This is the front, sides, top and floor of a table-top arcade game, 100,000 a year; x runs from the middle, y back from the foot of the screen face, z up from the table. A rear cover closes it at y 34 (91 x 149 mm, corners R10 above, R2.5 below), with 2.6 mm screws at x ±36 whose seats are at z 9.5, y -6 and z 140, y 21. The screen face leans back 10 degrees from z 72.5 for 55 mm, then turns upright; behind it sit a 60 x 46 window centred 29 up, and a frame on 2.2 mm screws at x ±36, 6 and 59 up, 7 deep; a control deck, 16.7 deep and sloping 6 degrees forward, rests below that face, passes a ribbon through, and pulls 125 N on each of two 2.6 mm screws at x ±39, 11.5 below its top; a 28 mm speaker sits at z 22 behind the lower front, y -23.

The screen, speaker and cover are fitted from behind, so the shell is one open box, injection moulded in ABS and parted at the rear seam. Walls are 2 mm with 1 degree of draft. The floor must stand level, so a slide forms it flat outside, while its inside rises 0.5 degrees to release the core.

The screen opening starts at 57.5 x 43 and narrows inwards at 40 degrees to about 54 x 39.6, which laps the window's rim by about 3 mm. Bosses run straight back, in the line of draw, even behind the leaning face. They are twice the screw's diameter at the tip and cored to 1.5 mm from the front face. The long cover bosses get ribs to the side walls.

Pads of 0.8 mm make 2.8 mm of plastic under the deck screws' heads. A 26 x 6 slot passes the ribbon. The speaker drops into a ring of 28.4 mm bore, behind 61 holes of 1.3 mm with at least 1.5 mm between them.

The model, in CadQuery:

```python
"""Front shell."""

from math import copysign, radians, tan
import cadquery as cq

WIDTH, HEIGHT, WALL, DRAFT = 91, 149, 2, 1
TOP_R, FOOT_R, EDGE_R, LOW_EDGE_R = 10, 2.5, 2.5, 1.5
FRONT, REAR = -23, 34  # lower front and rear seam, from the foot of the screen face
DECK_Z, SLOPE, LEAN = 72.5, 6, 10
PANEL_H, CREASE_R = 55, 5  # above the leaning screen panel, the marquee stands upright
GRILLE_Z, GRILLE_PITCH, GRILLE_HOLE, GRILLE_RINGS = 22, 2.8, 1.3, 4
SPEAKER_D = 28
SPEAKER_RING = 2.5
CASE_SCREWS = [(x, z, y) for x in (-36, 36) for z, y in ((9.5, -6), (140, 21))]  # x, z, y of the boss's top
FLOOR = 1.5
RIB = 1.2
PLAY = 0.2
RIBBON_SLOT = (26, 6)
PAD_H = 0.8
CASE_SCREW = (2.6, 9.5)
SMALL_SCREW = (2.2, 6.5)
BEVEL_W, BEVEL_H, BEVEL_Y, BEVEL_ANGLE = 57.5, 43, 29, 40
FRAME_Y = 32.5
EAR_DEPTH = 7
EARS = [(x, FRAME_Y + y) for x in (-36, 36) for y in (-26.5, 26.5)]
BOARD_T = 1.6
DECK_H = 14.5
BOARD_Z = -10.7
DECK_SCREWS = [(x, -11.5) for x in (-39, 39)]
BASE_Z = -DECK_H - PLAY  # top of the deck's 2 mm bottom plate, from the deck's top
DECK = cq.Plane(cq.Location((0, 0, DECK_Z), (1, 0, 0), SLOPE))
SCREEN = cq.Plane(cq.Location((0, 0, DECK_Z), (1, 0, 0), 90 - LEAN))


def point(frame, *xyz):
    return frame.toWorldCoords(xyz).toTuple()


CREASE = point(SCREEN, 0, PANEL_H + CREASE_R * tan(radians(LEAN / 2)), 0)[1:]


def post(d, height, base, direction=(0, 1, 0), draft=DRAFT):
    """A drafted boss that stands on the base point, d across at its tip."""
    return cq.Solid.makeCone(
        d / 2 + height * tan(radians(draft)), d / 2, height, cq.Vector(base), cq.Vector(direction)
    )


def pilot(screw, depth, tip):
    """A cored hole for a tapping screw, from the boss's tip towards the front."""
    x, y, z = tip
    r = 0.41 * screw[0]
    return cq.Solid.makeCone(
        r - depth * tan(radians(0.6)), r, depth, cq.Vector(x, y - depth, z), cq.Vector(0, 1, 0)
    )


def rounded(width, height, r):
    return cq.Sketch().rect(width, height).vertices().fillet(r)


def cabinet(inset=0.0):
    """The cabinet's body behind the deck; with an inset, the room inside it."""
    corner = point(DECK, 0, 0, BASE_Z - WALL)[1:]
    ledge = (FRONT, corner[1] + (FRONT - corner[0]) * tan(radians(SLOPE)))
    top = (CREASE[0], 2 * HEIGHT)
    rise = (REAR - FRONT) * tan(radians(0.5)) if inset else 0  # the floor is flat outside and drafted inside
    profile = (
        cq.Workplane("YZ", origin=(-WIDTH, 0, 0))
        .polyline([
            (FRONT, rise), (2 * REAR - FRONT, -rise), (2 * REAR - FRONT, top[1]),
            top, CREASE, (0, DECK_Z), corner, ledge,
        ])
        .close()
    )
    if inset:
        profile = profile.offset2D(-inset, "intersection")
    profile = (
        profile.extrude(2 * WIDTH)
        .edges(cq.selectors.NearestToPointSelector((0, *CREASE)))
        .fillet(CREASE_R + inset)
    )
    return (
        cq.Workplane("XZ", origin=(0, REAR, 0))
        .placeSketch(rounded(WIDTH - 2 * inset, 2 * (HEIGHT - inset), TOP_R - inset))
        .extrude(REAR - FRONT + 1, taper=DRAFT)
        .intersect(profile)
        .faces("<Z").edges("not |X").fillet(max(FOOT_R - inset, 1))
        .faces(cq.selectors.ParallelDirSelector(SCREEN.zDir)).edges("not |X")
        .fillet(max(EDGE_R - inset, 0.8))  # runs on round the marquee
        .faces("<Y").edges("not >Z").fillet(max(LOW_EDGE_R - inset, 0.8))
    )


def front_face(z):
    return min((z - DECK_Z) * tan(radians(LEAN)), CREASE[0]) if z > DECK_Z else FRONT


SHELL_BOSSES = [(CASE_SCREW, x, y, z) for x, z, y in CASE_SCREWS] + [
    (SMALL_SCREW, *point(SCREEN, x, y, -EAR_DEPTH)) for x, y in EARS
]

shell = cabinet().cut(cabinet(WALL))
shell = shell.cut(
    cq.Workplane(SCREEN)
    .center(0, BEVEL_Y)
    .placeSketch(rounded(BEVEL_W, BEVEL_H, 2))
    .extrude(-WALL, taper=BEVEL_ANGLE)
)

# Speaker seat
seat = (0, FRONT + WALL, GRILLE_Z)
shell = shell.union(post(SPEAKER_D + 2 * (PLAY + RIB), SPEAKER_RING, seat))
shell = shell.cut(cq.Workplane("XZ", origin=seat).circle(SPEAKER_D / 2 + PLAY).extrude(-SPEAKER_RING))
grille = cq.Workplane("XZ", origin=(0, FRONT, GRILLE_Z)).circle(GRILLE_HOLE / 2)
for ring in range(1, GRILLE_RINGS + 1):
    grille = grille.polarArray(ring * GRILLE_PITCH, 0, 360, 6 * ring).circle(GRILLE_HOLE / 2)
shell = shell.cut(grille.extrude(-WALL))

# Bosses for the cover and the screen frame
for screw, x, y, z in SHELL_BOSSES:
    face = front_face(z)
    root = face + WALL / 2
    shell = shell.union(post(2 * screw[0], y - root, (x, root, z)))
    if screw == CASE_SCREW:
        # rib to the side wall
        length = y - 2 - root
        growth = 2 * length * tan(radians(0.6))
        shell = shell.union(
            cq.Workplane("ZX", origin=(copysign(WIDTH / 2 - WALL - 3.2, x), root, z))
            .rect(1 + growth, 7 + growth)
            .extrude(length, taper=0.6)
        )
    shell = shell.cut(pilot(screw, y - face - FLOOR, (x, y, z)))

# Ribbon window and padded screw holes behind the deck
for x, z in DECK_SCREWS:
    shell = shell.union(post(5.5, PAD_H, point(DECK, x, WALL, z), DECK.yDir, draft=30))
shell = shell.cut(
    cq.Workplane("XZ", origin=(0, -1, point(DECK, 0, 0, BOARD_Z - BOARD_T + 0.5)[2]))
    .placeSketch(rounded(*RIBBON_SLOT, 1))
    .extrude(-3 * WALL)
)
shell = shell.cut(
    cq.Workplane("XZ", origin=(0, -1, 0))
    .pushPoints([point(DECK, x, WALL / 2, z)[::2] for x, z in DECK_SCREWS])
    .circle(CASE_SCREW[0] / 2 + PLAY)
    .extrude(-3 * WALL)
)

result = shell
```
